In a robot's forearm a thin shaft turns the tool, running inside a tube that turns at another speed. A motor drives the shaft's rear end through this gear.

Datum: the shaft's rear end face.

- Shaft: 20 mm, with a 6 × 6 × 18 square-ended key starting at the end face, 3.5 deep in the shaft, and an M8 end thread with a 28 mm washer.
- Bearing: its inner ring begins at 24, with shims of 20 × 28, about 1 mm thick, in front of it.
- Tube: 50 mm across, its end also at 24; a 58 mm circlip turns with it from 27.
- Driving pinion: module 2, 20°, 33 teeth, 22 wide, from −1 to 21, with its axis 77 away.
- Torque 43 N m peak, at up to 3,000 rpm, in both directions, in grease.
- Backlash shows at the tool, so keep this gear's share of it near 0.1 mm.
- Quantity: 400 a year.

At 77 mm centres a 33-tooth pinion of module 2 asks for 44 teeth here, 92 over the tips.

Lengthwise, the gear has to fill the space between washer and shims, which is 23. Teeth over all of that would run 1 mm from the tube's end, so I stop them at 20 and carry on with a 28 mm hub, 3 long. It matches the shims' outside and bears on the bearing's inner ring only. The teeth then clear the tube by 4. The pinion overlaps them by 1 at each side.

The key sees 43 / 0.010 = 4,300 N on 18 × 2.5 mm, or 95 MPa, which even its unhardened C45 bears safely.

It is turned and hobbed from 16MnCr5, broached for the key and case-hardened. The keyway leaves only 1.2 mm of the hub's wall over it, and 0.85 at its corners. A case 0.5 deep from both sides would harden the wall right through at those corners, and it could crack. So hub, bore and keyway are masked with stop-off paste before carburizing; only the teeth need the case. Hardening still distorts the gear, so the bore is ground and the flanks are honed afterwards; that is what holds its 0.12 share of the backlash.

The model, in build123d:

```python
"""J5 gear."""

import math
from dataclasses import dataclass
from itertools import accumulate
from build123d import *

X, Y, Z = Vector(1, 0, 0), Vector(0, 1, 0), Vector(0, 0, 1)
ORIGIN = Vector(0, 0, 0)
CUT = Mode.SUBTRACT
DRILL_POINT = 0.3  # of the diameter, at 118 degrees
LEAD_IN = 1


def at(way, point=ORIGIN, toward=None):
    """The place at point whose z runs along way, and whose x runs along toward."""
    return Plane(point, x_dir=toward or (Y if abs(way.X) > 0.99 else X - way * way.X), z_dir=way).location


def polar(radius, degrees):
    return radius * math.cos(math.radians(degrees)), radius * math.sin(math.radians(degrees))


@dataclass(frozen=True)
class Bore:
    """A machined round seat. way points out of the metal; below: how far under mouth its lead-in lies (None: it has none)."""
    way: Vector
    mouth: Vector
    d: float
    depth: float
    below: float = 0


@dataclass(frozen=True)
class Slot:
    """A dowel's hole beside another dowel or a pilot: it fits across, and leaves the dowel half the travel each way along."""
    way: Vector
    points: list
    along: Vector
    d: float
    depth: float
    travel: float = 4


@dataclass(frozen=True)
class Round:
    """A turned shape on z from 0: steps of (diameter, length) outside and inside, its edge break, grooves of (diameter, from, width), and the radius at the root of its shoulders."""
    outside: tuple
    inside: tuple = ()
    edge: float = 0.5
    grooves: tuple = ()
    root: float = 0

    @property
    def length(self):
        return sum(length for _, length in self.outside)

    def line(self, inner=False):
        """Radius and z of each corner from z = 0 on, with the open edges chamfered."""
        steps, into, z, line = (self.inside if inner else self.outside), (1 if inner else -1), 0, []
        for k, (d, length) in enumerate(steps):
            rise = [(steps[j][0] - d) / 4 * into if 0 <= j < len(steps) else self.edge * (j < 0 or z + length >= self.length) for j in (k - 1, k + 1)]
            first, last = (min(self.edge, r) if r > 0.1 else 0 for r in rise)
            start, end = (2 * (0 < r <= 0.1) for r in rise)  # a tight seat begins with a short taper
            line += [(d / 2 + into * first, z)] * bool(first) + [(d / 2, z + first + start), (d / 2, z + length - last - end)] + [(d / 2 + into * last, z + length)] * bool(last)
            z += length
        return line

    @property
    def shoulders(self):
        """Radius and z at the root of each shoulder."""
        ends = accumulate(length for _, length in self.outside)
        return [(min(a, b) / 2, z) for (a, _), (b, _), z in zip(self.outside, self.outside[1:], ends) if abs(a - b) > 4 * self.root]


@dataclass(frozen=True)
class Key:
    """DIN 6885: width, height, length, and the depths of the ways in shaft and hub. Form A has round ends, form B square ones."""
    width: float
    height: float
    length: float
    in_shaft: float
    in_hub: float
    form: str = "A"

    @property
    def way_length(self):
        return self.length + self.width * (self.form == "B")


@dataclass(frozen=True)
class Spur:
    """A spur gear whose teeth begin at z = 0, followed by the steps of its hub."""
    module: float
    teeth: int
    width: float
    hub: tuple
    bore: float
    key: Key = None
    backlash: float = 0.12

    @property
    def blank(self):
        steps = ((self.module * (self.teeth + 2), self.width), *self.hub)
        return Round(steps, ((self.bore, sum(length for _, length in steps)),))


FLOOR = Location()
KEY_6 = Key(6, 6, 18, 3.5, 2.8, "B")
J5_GEAR = Spur(2, 44, 20, ((28, 3),), 20, KEY_6)  # hub, bore and keyway are masked from carburizing, as the wall over the keyway is thin


def spin(line, place=FLOOR, mode=Mode.ADD, corner=0, only=None):
    """A closed line of (radius, z), revolved about the z of place. corner rounds all its corners, or only some."""
    with BuildSketch(Plane(place * Plane.XZ.location)) as half:
        Polygon(*line, align=None)
        if corner:
            fillet([v for v in half.vertices() if v.X > 0 and any(math.dist((v.X, v.Y), p) < 0.01 for p in only or line)], corner)
    revolve(half.sketch, Axis(place), mode=mode)


def turn(shape, place=FLOOR):
    bore = shape.line(inner=True)
    floor = bore[-1][1] if bore else 0
    spin(shape.line() + ([(0, shape.length), (0, floor)] if floor < shape.length else []) + bore[::-1], place, corner=shape.root, only=shape.shoulders)
    for d, start, width in shape.grooves:
        spin([(d / 2, start), (d, start), (d, start + width), (d / 2, start + width)], place, CUT)


def cutter(line):
    return Solid.revolve(Face(Wire.make_polygon([(r, 0, -depth) for r, depth in line])), 360, Axis.Z)


def machine(*features):
    """Cuts bores, holes and slots."""
    for f in features:
        r = f.d / 2
        if isinstance(f, Slot):
            with BuildSketch(*[Plane(at(f.way, p, f.along)) for p in f.points]) as plan:
                SlotCenterToCenter(f.travel, f.d)
            extrude(plan.sketch, f.depth, dir=-f.way, mode=CUT)
            continue
        if isinstance(f, Bore):
            mouth = [(r, 0)] if f.below is None else [(r + LEAD_IN, 0)] * bool(f.below) + [(r + LEAD_IN, f.below), (r, f.below + LEAD_IN)]
            line, points = [(0, 0), *mouth, (r, f.depth), (0, f.depth)], [f.mouth]
        else:
            (small, deep), points = f.pilot, f.points
            mouth = [(f.sink[0] / 2, 0), (f.sink[0] / 2, f.sink[1]), (r, f.sink[1])] if f.sink else [(f.cone / 2, 0), (r, f.cone / 2 - r)] if f.cone else [(r, 0)]
            line = [(0, 0), *mouth, (r, f.depth)] + [(small / 2, f.depth), (small / 2, deep)] * (deep > f.depth) + [(0, deep + DRILL_POINT * small * (f.kind != "drill"))]
        with Locations(*[at(f.way, p) for p in points]):
            add(cutter(line), mode=CUT)


def hub_keyway(key, bore, length):
    Box(bore / 2 + key.in_hub, key.width, length, align=(Align.MIN, Align.CENTER, Align.MIN), mode=CUT)


def spur_gear(gear, *work):
    pitch_r, pressure = gear.module * gear.teeth / 2, math.radians(20)
    base_r, root_r, over_r = pitch_r * math.cos(pressure), pitch_r - 1.25 * gear.module, pitch_r + 1.2 * gear.module

    def flank(r, side):
        roll = math.acos(min(1, base_r / r))
        half_tooth = (math.pi * gear.module / 2 - gear.backlash) / (2 * pitch_r) + math.tan(pressure) - pressure - math.tan(roll) + roll
        return polar(r, side * (180 / gear.teeth - math.degrees(half_tooth)))

    radii = [root_r + (over_r - root_r) * k / 4 for k in range(5)]
    with BuildPart() as wheel:
        turn(gear.blank)
        with BuildSketch(mode=Mode.PRIVATE) as gap:
            with BuildLine():
                for side in (1, -1):
                    Spline(*[flank(r, side) for r in radii])
                for r in (root_r, over_r):
                    Line(flank(r, 1), flank(r, -1))
            make_face()
        tooth_gap = extrude(gap.sketch, gear.width, dir=Z, mode=Mode.PRIVATE)
        with PolarLocations(0, gear.teeth, 180 / gear.teeth):
            add(tooth_gap, mode=CUT)
        if gear.key:
            hub_keyway(gear.key, gear.bore, gear.blank.length)
        machine(*work)
    return wheel.part


result = spur_gear(J5_GEAR)
```
